Closes the open back of a 125 g desk toy that must survive a 1 m fall. 30,000 a year. Datum: middle of the body's lower rear edge; y rearward, z up; mm.
- Body opening 62.4 × 69.4, corners R0.8, centred at z 36, down to y -1.9; beyond that 61.6 × 68.6.
- Four Ø4 bosses for 2 mm screws, 6 long (heads 3.8 × 1.66), end at y -5.5: x ±12.5, z 5.7 and x ±24, z 66.3.
- Slot in the roof (top at z 72), 16.2 wide, from the rear to a neck at y -20. Close it.
- USB-C receptacle 8.94 × 3.26 at x 0, z 15.5, mouth at y -0.2.
- Button Ø7, flange Ø9.4, at x 0, z 27: guide it.
- Battery end at y -3.1, x -30.1 to -25.1, z 2.1 to 32.1. Its 2 mm foam must be squeezed to 1.4.
- Circuit board's rear face at y -7.2; its upper corners (x ±22.5, z 39) are free to move rearward.

The squeezed foam puts the inner face at y -1.7, so the cover is a 1.7 mm plate, moulded in ABS with a straight pull. It has 0.15 mm of gap a side.

- A lip 3.5 deep and 1.1 thick locates it in the body. The lip stops short of the battery, so the foam meets a flat.
- Four wells 4 mm deep reach the bosses. Their 1.5 mm floors leave 6 - 1.5 = 4.5 mm of thread, and the heads sit 2.3 mm below the surface.
- A tongue 16 wide and 18.15 long fills the roof slot and ends 0.15 short of the neck. A rib 2.5 deep under it stiffens it.
- Two Ø2 posts end 0.4 mm behind the board's upper corners and catch them in a fall.
- The button's hole is Ø7.3. A 1 mm collar makes the guide 2.7 long, so the button tilts less.
- The USB opening leaves 0.4 mm round the receptacle.

CAD program (CadQuery, mm):

```python
"""Rear cover."""

import cadquery as cq

DRAFT = 0.5
ROOT_R = 0.4  # at the foot of bosses
FIT = 0.1  # a side, between mouldings that locate each other
SEAM = 0.15  # a side, round covers and panels
CLEAR_D = 2.2
WELL_D, WELL_WALL, WELL_FLOOR = 4.6, 1.1, 1.5  # sunk screw seats
BODY_W, BODY_D, BODY_H = 65, 56, 72
REAR = BODY_D / 2
WALL = 1.7
ROOM_R = 0.8
RIM = 1.3
FLOOR_PILLAR_X, ROOF_PILLAR_X = 12.5, 24
COVER_T, COVER_LIP, LIP_R = 1.7, 3.5, 1.6
TONGUE_RIB_W, TONGUE_RIB_H = 1.4, 2.5
COVER_SCREW_INSET, COVER_BOSS_Y = 5.7, 22.5
FLOOR_SCREWS = [(x, COVER_SCREW_INSET) for x in (-FLOOR_PILLAR_X, FLOOR_PILLAR_X)]
ROOF_SCREWS = [(x, BODY_H - COVER_SCREW_INSET) for x in (-ROOF_PILLAR_X, ROOF_PILLAR_X)]
COVER_SCREWS = ROOF_SCREWS + FLOOR_SCREWS
POST_D, POST_X, POST_Z, POST_GAP = 2, 21, 36, 0.4  # behind the main board's free corners
USB_Z, BUTTON_Z = 15.5, 27
USB_W, USB_T, USB_H, USB_GAP = 8.94, 3.26, 7.0, 0.4  # upright USB Type-C receptacle
BUTTON_D = 7
BUTTON_COLLAR = 1.0
BUTTON_FLANGE_D = 9.4
NECK_W = 16
CELL_H = 30
CELL_X, CELL_Z = -25.1, 2.1  # its inner face and underside
CELL_LIP = 4
MAIN_Y = REAR - 0.2 - USB_H  # its component face


def at_y(y):
    """Sketch in (x, z); extrusions run forward, towards -y."""
    return cq.Workplane("XZ", origin=(0, y, 0))


def rounded(plane, w, h, centre, r):
    return plane.center(*centre).rect(w - 2 * r, h - 2 * r).offset2D(r)


WELL_DEPTH = REAR - COVER_BOSS_Y - WELL_FLOOR

inner, middle = -COVER_T, (0, BODY_H / 2)
w, h = BODY_W - 2 * (RIM + SEAM), BODY_H - 2 * (RIM + SEAM)
lip_w, lip_h = BODY_W - 2 * (WALL + SEAM), BODY_H - 2 * (WALL + SEAM)
tongue_top, tongue_l = BODY_H - FIT, REAR - COVER_T - NECK_W / 2 - SEAM
post_y = MAIN_Y + POST_GAP - REAR

cover = rounded(at_y(inner), w, h, middle, ROOM_R - FIT).extrude(-COVER_T, taper=1)
cover = cover.union(
    at_y(inner).moveTo(0, tongue_top - RIM).rect(NECK_W, 2 * RIM).extrude(-COVER_T, taper=1)
)

# Locating lip, broken under the tongue and round the cell
lip = (
    rounded(at_y(inner), lip_w, lip_h, middle, LIP_R)
    .extrude(COVER_LIP, taper=1)
    .cut(
        rounded(at_y(inner), lip_w - 2 * WELL_WALL, lip_h - 2 * WELL_WALL, middle, LIP_R - WELL_WALL)
        .extrude(COVER_LIP, taper=-1)
    )
    .cut(at_y(inner).moveTo(0, BODY_H).rect(NECK_W + 4, 10).extrude(COVER_LIP, taper=-1))
    .cut(
        at_y(inner)
        .moveTo(CELL_X + CELL_LIP - BODY_W / 2, CELL_Z + CELL_H + CELL_LIP - BODY_H / 2)
        .rect(BODY_W, BODY_H)
        .extrude(COVER_LIP, taper=-1)
    )
)
cover = cover.union(lip)

# Tongue that closes the neck's slot, with a rib under it
rib_h = TONGUE_RIB_H + WALL / 2
cover = cover.union(
    at_y(inner).moveTo(0, tongue_top - WALL / 2).rect(NECK_W, WALL).extrude(tongue_l, taper=DRAFT)
)
cover = cover.union(
    at_y(inner)
    .moveTo(0, tongue_top - WALL / 2 - rib_h / 2)
    .rect(TONGUE_RIB_W, rib_h)
    .extrude(tongue_l, taper=DRAFT)
)

# Four shallow screw wells
cover = (
    cover.union(
        at_y(COVER_BOSS_Y - REAR)
        .pushPoints(COVER_SCREWS)
        .circle(WELL_D / 2 + WELL_WALL)
        .extrude(-(REAR - COVER_BOSS_Y - COVER_T), taper=-1)
    )
    .cut(at_y(-WELL_DEPTH).pushPoints(COVER_SCREWS).circle(WELL_D / 2).extrude(-WELL_DEPTH, taper=-1))
    .cut(at_y(-WELL_DEPTH).pushPoints(COVER_SCREWS).circle(CLEAR_D / 2).extrude(WELL_FLOOR))
)

# Posts that catch the main board in a fall
cover = cover.union(
    at_y(post_y)
    .pushPoints([(-POST_X, POST_Z), (POST_X, POST_Z)])
    .circle(POST_D / 2)
    .extrude(-(inner - post_y), taper=-1)
)
cover = cover.edges(
    cq.selectors.BoxSelector(
        (-POST_X - 1, inner - 0.01, POST_Z - 1), (POST_X + 1, inner + 0.01, POST_Z + 1)
    )
).fillet(ROOT_R)

# Guide of the power button, and the opening for the USB Type-C receptacle
cover = (
    cover.union(at_y(inner).moveTo(0, BUTTON_Z).circle(BUTTON_FLANGE_D / 2).extrude(BUTTON_COLLAR))
    .cut(at_y(0).moveTo(0, BUTTON_Z).circle(BUTTON_D / 2 + SEAM).extrude(COVER_T + BUTTON_COLLAR))
    .cut(
        at_y(0)
        .center(0, USB_Z)
        .slot2D(USB_W + 2 * USB_GAP, USB_T + 2 * USB_GAP)
        .extrude(COVER_T)
    )
)

result = cover
```
